- Links the roll motor of a small camera gimbal to the tilting camera.
- Datum: crossing of both axes; x left, y aft, z up.
- Roll motor: 14 mm rotor, front face at y 11.5, M1.6 threads 1.8 deep at z ±4.2, 3 mm spigot 0.9 long.
- Camera: barrel 17.8 across, x ±11.3. It arrives closed, with cables leaving its left end on the axis.
- Tilt motor in its right end: face at x -11.6, M1.6 threads 1.9 deep at z ±4.2, lead at y 4.2 with its plug.
- Left pivot pin: shank 4.98, head 6 x 1.7, head's underside at x 12.6.
- Side covers at x ±15.7, holes at y 10.9, z ±6.3.
- Fixed stop: edges at x ±3.3, z 12.2, from y 12 aft; to be met at 33 degrees of roll. Fixed plate at z 16.8.
- Loads: 0.7 N from the camera in a landing, 1.5 mN·m from each motor.
- 20,000 a year.

Loads are small; what matters is holding both ends of the tilt axis in line and getting a wired camera in. A U-shaped PC-ABS moulding holds both ends in one piece.

The rear bar is recessed so that the roll rotor sits 3 mm inside it, which keeps the gimbal short. A pad 13 mm across and 0.3 mm high lifts the rotor off the recess's 0.6 mm corner radius.

Each cheek has an inner wall of 1.0 to 1.25 mm and a pocket outside it for leads, closed by the cover. Grooves open at the top let the camera go in from above with its cables and motor lead attached. The left cheek has a 5.15 mm hole and a sunk seat for the pin's head.

The bar's flat top lies 8.4 mm above the axis, which meets the stop at 33 degrees: 12.2 cos 33° - 3.3 sin 33° = 8.4. Slides form both cheeks' pockets, and a third the grooves.

The part in build123d (millimetres):

```python
"""Yoke."""

from functools import cache
from math import atan2, cos, radians, sin, tan
from build123d import *

WALL = 1.0
PILOT_D = 1.1
BARREL_X = 11.3
CHEEK_R, CHEEK_IN, CHEEK_OUT, BAR_FRONT, BAR_BACK = 8.25, 11.6, 15.7, 9.5, 14.5
CHEEK_FLOOR = 12.85
COVER_SCREW = (10.9, 6.3)
SERVO_CIRCLE = 4.2
ROLL_FACE = 11.5
SERVO_GRIP, SERVO_SINK = 1.3, 3.9  # the wall under the heads of the roll motor's screws, and their counterbores (DIN 974)
YOKE_COVE, ROLL_SEAT = 0.6, (13, 0.3)  # the yoke's inside corners, and the pad that keeps the roll rotor off them
IDLER = (5, 8, 2)
PIN_SEAT = 12.6
PIN_HEAD = (6, 1.7)
BOTH = (1, -1)


def slope(angle):
    return tan(radians(angle))


def block(x0, x1, y0, y1, z0, z1):
    return Solid.make_box(abs(x1 - x0), abs(y1 - y0), abs(z1 - z0), Plane((min(x0, x1), min(y0, y1), min(z0, z1))))


def post(x, y, z0, z1, d, draft=0.0):
    """A round post of diameter d at z0; it grows toward z1 by the draft."""
    plane, high = Plane((x, y, z0), x_dir=(0.6, 0.8, 0), z_dir=(0, 0, z1 - z0)), abs(z1 - z0)
    return Solid.make_cone(d / 2, d / 2 + high * slope(draft), high, plane) if draft else Solid.make_cylinder(d / 2, high, plane)


def outline(corners, inset=0.0):
    """A closed outline through corners (x, y, radius), moved inward by inset."""
    if sum(a[0] * b[1] - a[1] * b[0] for a, b in zip(corners, corners[1:] + corners[:1])) < 0:
        corners = corners[::-1]
    points, turns = [Vector(x, y) for x, y, _ in corners], []
    for k, here in enumerate(points):
        come, go = (here - points[k - 1]).normalized(), (points[(k + 1) % len(points)] - here).normalized()
        turn = atan2(come.cross(go).Z, come.dot(go))
        inward = Vector(-(come + go).Y, (come + go).X).normalized()
        here, hand = here + inward * (inset / cos(turn / 2)), 1 if turn > 0 else -1
        r = max(corners[k][2] - hand * inset, 0.15) if corners[k][2] else 0
        reach = r * abs(tan(turn / 2))
        turns.append((here - come * reach, here + inward * (hand * r * (1 / cos(turn / 2) - 1)), here + go * reach, r))
    edges = []
    for k, (start, middle, end, r) in enumerate(turns):
        edges += [Edge.make_three_point_arc(start, middle, end)] if r else []
        edges += [Edge.make_line(end, turns[(k + 1) % len(turns)][0])]
    return Wire(edges)


def oblong(x, y, width, length, r=0.0):
    return [(x + i * width / 2, y + j * length / 2, r) for i, j in ((-1, -1), (1, -1), (1, 1), (-1, 1))]


def stack(corners, levels, plane=Plane.XY):
    """A ruled loft of an outline through levels (height, inset) over a plane."""
    return Solid.make_loft([plane.offset(h) * outline(corners, inset) for h, inset in levels], ruled=True)


def drafted(corners, h0, h1, draft=1.0, plane=Plane.XY):
    """An outline at h0 that narrows toward h1 by the draft."""
    return stack(corners, [(h0, 0), (h1, abs(h1 - h0) * slope(draft))], plane)


def prism(corners, h0, h1, plane=Plane.XY, inset=0.0):
    return Solid.extrude(Face(plane.offset(h0) * outline(corners, inset)), plane.z_dir * (h1 - h0))


def creases(part, where, way):
    """A part's sharp edges whose middles lie where the test holds: the hollow ones (-1), or the proud ones (1) of a room that is to be cut out."""
    sides, found = {}, []
    for face in part.faces():
        for edge in face.edges():
            sides.setdefault(edge, []).append(face)
    for edge, faces in sides.items():
        if len(faces) == 2 and where(middle := edge @ 0.5):
            first, second = (face.normal_at(middle) for face in faces)
            found += [edge] if way * first.cross(second).dot(edge % 0.5) > 0.3 else []
    return found


def left_right(*shapes):
    return [*shapes, *(s.mirror(Plane.YZ) for s in shapes)]


def along_y(x, z, y0, y1, d, draft=0.0):
    return Rot(-90, 0, 0) * post(x, -z, y0, y1, d, draft)


def along_x(y, z, x0, x1, d, draft=0.0):
    return Rot(0, 90, 0) * post(-z, y, x0, x1, d, draft)


REAR = Plane((0, 0, 0), x_dir=(-1, 0, 0), z_dir=(0, 1, 0))  # seen from the tail: across, up, and heights along +y
ACROSS = Rot(0, 90, 0)  # turns z to x
SERVO_HOLES = [(0, s * SERVO_CIRCLE) for s in BOTH]
SPIGOT_D = 3


def cheek_outline(inset=0.0, back=BAR_BACK):
    """A cheek from the side: a half round that widens a little toward the bar, for draft."""
    r, lean = CHEEK_R - inset, radians(0.8)
    nose, high = (-r * sin(lean), r * cos(lean)), r / cos(lean) + (back - inset) * tan(lean)
    return Wire([Edge.make_three_point_arc(nose, (-r, 0), (nose[0], -nose[1])), Edge.make_line((nose[0], -nose[1]), (back - inset, -high)),
                 Edge.make_line((back - inset, -high), (back - inset, high)), Edge.make_line((back - inset, high), nose)])


def cheek_prism(x0, x1, inset=0.0, back=BAR_BACK):
    return Solid.extrude(Face(Plane.YZ.offset(x0) * cheek_outline(inset, back)), (x1 - x0, 0, 0))


def yoke_gap():
    """The camera's room between the cheeks, less the tilt motor's flat seat."""
    gap = [(s * (CHEEK_IN + 0.02 + (BAR_FRONT - y) * slope(0.6)), y, r) for s, y, r in ((1, BAR_FRONT, YOKE_COVE), (-1, BAR_FRONT, YOKE_COVE), (-1, -12, 0), (1, -12, 0))]
    return prism(gap, -12, 12) - along_x(0, 0, -CHEEK_IN, -13, 11)


def lead_grooves():
    """Open to the top, so that the camera's cables and the tilt motor's lead ride in them as the camera is lowered in; the motor's plug passes the right one."""
    return [drafted(oblong(-CHEEK_IN - 0.3, SERVO_CIRCLE + 0.2, 2.3, 2.6), CHEEK_R + 1, -1, 0.6), drafted(oblong(BARREL_X, 0, 2, 2.2), CHEEK_R + 1, 1, 0.6)]


def cover_screws():
    return [(COVER_SCREW[0], s * COVER_SCREW[1]) for s in BOTH]


@cache
def make_yoke():
    with BuildPart() as pocket:
        add(cheek_prism(CHEEK_FLOOR, CHEEK_OUT + 1, WALL))
        add([block(0, 20, y - 1.6, BAR_BACK, z - 1.6 * z / abs(z), 2 * z) for y, z in cover_screws()], mode=Mode.SUBTRACT)
        add(block(CHEEK_FLOOR, CHEEK_OUT + 1, BAR_BACK - 2, BAR_BACK + 1, -1.3, 1.3))  # way out for the cables
        fillet(creases(pocket.part, lambda p: p.X < CHEEK_OUT and p.Y < BAR_BACK + 0.5, 1), YOKE_COVE)
    with BuildPart() as recess:
        add(drafted(oblong(0, 0, 22, 14.7, 2), BAR_BACK + 0.1, ROLL_FACE - ROLL_SEAT[1], 1, REAR))
        fillet(recess.edges().group_by(Axis.Y)[0], YOKE_COVE)
        add(along_y(0, 0, ROLL_FACE, BAR_FRONT, ROLL_SEAT[0]), mode=Mode.SUBTRACT)
    with BuildPart() as yoke:
        add(cheek_prism(-CHEEK_OUT, CHEEK_OUT))
        add([yoke_gap(), *left_right(pocket.part)], mode=Mode.SUBTRACT)
        # seats of the roll rotor, the tilt motor and the pin
        add(along_x(0, 0, CHEEK_FLOOR - 0.5, PIN_SEAT + PIN_HEAD[1], PIN_HEAD[0] + 2.6))
        fillet(yoke.edges(Select.NEW), YOKE_COVE)
        add([recess.part, along_y(0, 0, BAR_FRONT - 1, BAR_BACK, SPIGOT_D + 0.1)], mode=Mode.SUBTRACT)
        for _, z in SERVO_HOLES:
            add([along_y(0, z, BAR_FRONT - 1, BAR_BACK, 1.8), along_y(0, z, BAR_FRONT - 1, ROLL_FACE - SERVO_GRIP, SERVO_SINK), along_x(0, z, -CHEEK_IN + 0.1, -14, 1.8)], mode=Mode.SUBTRACT)
        add([*lead_grooves(), along_x(0, 0, CHEEK_IN - 0.1, 15, IDLER[0] + 0.15), along_x(0, 0, PIN_SEAT, 15, PIN_HEAD[0] + 0.04)], mode=Mode.SUBTRACT)
        add(ACROSS * post(0, 0, PIN_SEAT + PIN_HEAD[1] - 0.35, 15, PIN_HEAD[0] - 0.06, 45), mode=Mode.SUBTRACT)
        add(left_right(*(along_x(y, z, CHEEK_OUT + 0.1, CHEEK_OUT - 3.55, PILOT_D + 0.04, -0.55) for y, z in cover_screws())), mode=Mode.SUBTRACT)
    return yoke.part


result = make_yoke()
```
